The robot's battery lies on the floor under straps that let it slide endways. One of these parts at each end keeps it from doing so. The one by the right door is removed at every battery change.

From the battery's end face, at floor level and mid-width: the pack is 80 mm wide, weighs 2.7 kg and has edges rounded to 3 mm. Its plugs begin 35 mm up. The floor is 2 mm sheet with two holes for M4 screws, 11 mm from the end face and 12 mm each side of the middle. The mechanic can reach the screws only from under the robot, and has no hand free inside. A side wall stands 38 mm from the end face.

Shocks reach 3 g. Make 600 a year.

A simple angle does this: one leg against the battery, the other on the floor. It is laser cut and folded from 1.5 mm 5052.

The upright leg is 18 mm high, well above the pack's rounded edge and well below the plugs. At 3 g the battery pushes with 79 N. Even if it all acts at the top edge, the 44 mm wide bend sees 79 × 18 / 16.5 = 86 MPa, less than half of what the sheet yields at.

Since no hand can hold a nut inside, the foot has two 5.4 mm holes for M4 clinch nuts, pressed in from above. A screw from below pulls them tighter into the sheet. The holes lie 10.5 mm from the upright's face, which leaves the battery 0.5 mm of play, so the stop goes in without force. Free corners are rounded to 3 mm, and tumbling takes off the burrs.

The part in build123d (millimetres):

```python
"""Battery stop. The origin lies at floor level and mid-width on the upright's face, 0.5 mm out from the battery's end face; +x points away from the battery."""

import math
from build123d import *

SIDES = (-1, 1)
SKIN, SEAM, WELDED_SEAM = 1.5, 0.4, 0.15  # each edge stands back from its seam by so much
CLINCH_HOLE = 5.4
BATTERY = (230, 80, 62)
BATTERY_PLAY = 0.5
STOP_W, STOP_H, STOP_SCREWS = 44, 18, (126, 12)
Y = Vector(0, 1, 0)


def outline(points, plane=Plane.XZ):
    """A sketch through points. A third number rounds that corner, or chamfers it if it is negative."""
    with BuildSketch(plane) as sketch:
        with BuildLine():
            Polyline([p[:2] for p in points], close=True)
        make_face()
        for u, v, size in (p for p in points if len(p) > 2):
            corner = sketch.vertices().sort_by_distance((u, v, 0))[0]
            fillet(corner, size) if size > 0 else chamfer(corner, -size)
    return sketch.sketch


def face(point, normal):
    return Plane(origin=point, z_dir=normal)


def bend(plane):
    return plane, "bend"


def cut(axis, value):
    return face(axis * value, axis), "cut"


def meet(lines):
    return [((c * e - b * f) / (a * e - b * d), (a * f - c * d) / (a * e - b * d)) for (a, b, c), (d, e, f) in zip(lines[-1:] + lines[:-1], lines)]


def folded(t, facets, corner=0):
    """Sheet t thick behind the facets, bent on an inner radius of t, with square-cut edges."""
    hinges = []
    with BuildPart() as sheet:
        for plane, edges in facets:
            lines = [(q.z_dir.dot(plane.x_dir), q.z_dir.dot(plane.y_dir), q.z_dir.dot(q.origin - plane.origin)) for q, _ in edges]
            sharp = meet(lines)
            runs = list(zip(sharp, sharp[1:] + sharp[:1]))
            hand = math.copysign(1, sum(a[0] * b[1] - b[0] * a[1] for a, b in runs))
            trimmed, convex = [], []
            for (a, b), (q, kind), line in zip(runs, edges, lines):
                inward = Vector(a[1] - b[1], b[0] - a[0]).normalized() * hand
                convex.append(inward.dot(Vector(line[:2])) < 0)
                lean = math.tan(math.radians(plane.z_dir.get_angle(q.z_dir)) / 2)
                back = {"bend": t * (1 + convex[-1]) * lean, "seam": t * convex[-1] * lean + SEAM, "butt": t * convex[-1] * lean + WELDED_SEAM, "cut": 0}[kind]
                trimmed.append((inward.X, inward.Y, inward.dot(Vector(a)) + back))
            points = meet(trimmed)
            free = [corner and edges[k][1] == edges[k - 1][1] == "cut" for k in range(len(edges))]
            extrude(outline([(*p, corner) if f else p for p, f in zip(points, free)], plane), t, dir=-plane.z_dir)
            ends = [plane.from_local_coords(p) for p in points]
            for k, (q, kind) in enumerate(edges):
                if kind == "bend":  # where two bends meet, each stops short by half the thickness: the corner's relief
                    after = (k + 1) % len(edges)
                    relief = (ends[after] - ends[k]).normalized() * t / 2
                    hinges.append((plane, q, ends[k] + relief * (edges[k - 1][1] == "bend"), ends[after] - relief * (edges[after][1] == "bend"), convex[k]))
        for k, (plane, other, a, b, outward) in enumerate(hinges):
            for _, _, c, d, _ in (h for h in hinges[k + 1:] if h[0] is other and h[1] is plane):
                along, n = plane.z_dir.cross(other.z_dir).normalized(), plane.z_dir
                spans = [sorted((p - a).dot(along) for p in pair) for pair in ((a, b), (c, d))]
                start, end = max(s[0] for s in spans), min(s[1] for s in spans)
                strip = outline([(start, 0), (end, 0), (end, -t), (start, -t)], Plane(origin=a, x_dir=along, z_dir=along.cross(n)))
                revolve(strip, Axis(a + n * (-2 * t if outward else t), along), n.get_angle(other.z_dir))
    return sheet.part


def strip(t, width, points, corner=3):
    """Sheet bent along y to the line of points (x, z); the metal lies to the right of the line."""
    spots = [Vector(x, 0, z) for x, z in points]
    ways = [(b - a).normalized() for a, b in zip(spots, spots[1:])]
    planes = [face(p, way.cross(Y)) for p, way in zip(spots, ways)]
    ends = [(face(spots[0], ways[0]), "cut"), *map(bend, planes), (face(spots[-1], ways[-1]), "cut")]
    return folded(t, [(p, [ends[k], cut(Y, width / 2), ends[k + 2], cut(Y, -width / 2)]) for k, p in enumerate(planes)], corner)


def pierce(places, d, depth=4):
    """Holes of one size through the sheet under each place."""
    with Locations(*places):
        Cylinder(d / 2, 2 * depth, mode=Mode.SUBTRACT)


reach = STOP_SCREWS[0] - BATTERY[0] / 2 - BATTERY_PLAY
with BuildPart() as stop:
    add(strip(SKIN, STOP_W, [(reach + 9, 0), (0, 0), (0, STOP_H)]))
    pierce([Pos(reach, s * STOP_SCREWS[1]) for s in SIDES], CLINCH_HOLE)

result = stop.part
```
